On a motion platform's acrylic top plate, each rod end swivels on a ball fixed to the plate's edge; this is that ball. With the edge face as datum, the ball's centre is 4 mm outside it. An M3 screw passes through along the axis, its 5.5 mm head bearing 8 mm outside the edge, and pulls with 250 N. In the edge is a flat round seat, 6.1 mm across and 0.8 mm deep, with the screw's thread beyond. The rod's nylon eye has a spherical socket of 6.52 mm, which is 2 mm wide and opens out to 6.8 mm at each face. The eye is 10.4 mm across, its edges rounded by 0.5 mm, is 3 mm thick, and must tilt by 32.5°, its rod toward the screw's head. It snaps on, and loads the ball with up to 46 N. The acrylic should see no more than about 20 MPa. 1,800 a year, dry indoor use.

Brass C360 turns cleanly to a smooth sphere and runs well in nylon, and the whole piece comes off a bar in one go.

The sphere is 6.5 mm, 0.02 mm under the socket. A 3.8 mm neck on each side lets the eye tilt to about 35° before it touches. The bore is 3.1 mm, just free on the screw, because the neck has no wall to spare.

The neck's end face is only 2.8 mm² once the bore is chamfered. Under the screw head that means 250 / 2.8 = 90 MPa, which brass bears. Acrylic would not, so the plate end spreads into a foot, 6 mm across and 0.8 mm thick: 250 / 19.7 = 13 MPa. The rod adds to that. At 32.5° its 46 N are 39 N across the axis, 4.8 mm from the seat, and 25 N along it, so the foot's rim presses with a further 39 × 4.8 / 19.3 + 25 / 19.7 = 11 MPa. That makes 24 MPa, 4 MPa more than the acrylic should see. The ball can't cure this within a 6.1 mm seat: even a foot that filled it would press with over 22 MPa. So the lead engineer must choose, before the ball is made, whether to accept the 24 MPa or to have the seat opened to 6.6 mm. The wider seat would take a 6.5 mm foot, with 250 / 24.6 + 39 × 4.8 / 25.2 + 25 / 24.6 = 19 MPa at its rim, but would leave only 0.7 mm of the 8 mm plate above and below it. The foot fills the seat's depth and ends flush with the edge, so it takes nothing from the eye's room to tilt. Chamfers on the bore are only 0.1 mm, to keep the bearing faces.

The model, in build123d:

```python
"""Plate ball, its centre at the origin. The plate's edge face is at z = -4, and the screw's head bears at z = 4."""

from build123d import *

BALL_D, BALL_L, BALL_BORE = 6.5, 8, 3.1
NECK_D, NECK_BLEND = 3.8, 0.3
FOOT_D, FOOT_T = 6, 0.8  # the foot, sunk in the plate's edge, spreads the screw's pull to 13 MPa; the rod's load makes that 24 MPa at its rim
SEAT_LEAD_IN = 0.1  # small wherever a ball bears


def ball_profile():
    """Half the ball's section, x the radius: a sphere that blends into a neck at each end."""
    with BuildSketch() as profile:
        Circle(BALL_D / 2)
        Rectangle(NECK_D, BALL_L)
        fillet(profile.vertices().filter_by(lambda v: 0 < abs(v.Y) < BALL_D / 2), NECK_BLEND)
        with Locations((BALL_BORE / 2, 0)):
            Rectangle(BALL_D, BALL_L, align=(Align.MIN, Align.CENTER), mode=Mode.INTERSECT)
        chamfer(profile.vertices().group_by(Axis.X)[0], SEAT_LEAD_IN)
    return profile.sketch


with BuildPart() as ball:
    with BuildSketch(Plane.XZ):
        add(ball_profile())
        with Locations((BALL_BORE / 2, -BALL_L / 2 - FOOT_T)):
            Rectangle((FOOT_D - BALL_BORE) / 2, FOOT_T, align=Align.MIN)
            Rectangle((NECK_D - BALL_BORE) / 2, FOOT_T + SEAT_LEAD_IN, align=Align.MIN)
    revolve(axis=Axis.Z)
    chamfer(ball.edges().group_by(Axis.Z)[0].sort_by(SortBy.RADIUS)[0], SEAT_LEAD_IN)

result = ball.part
```
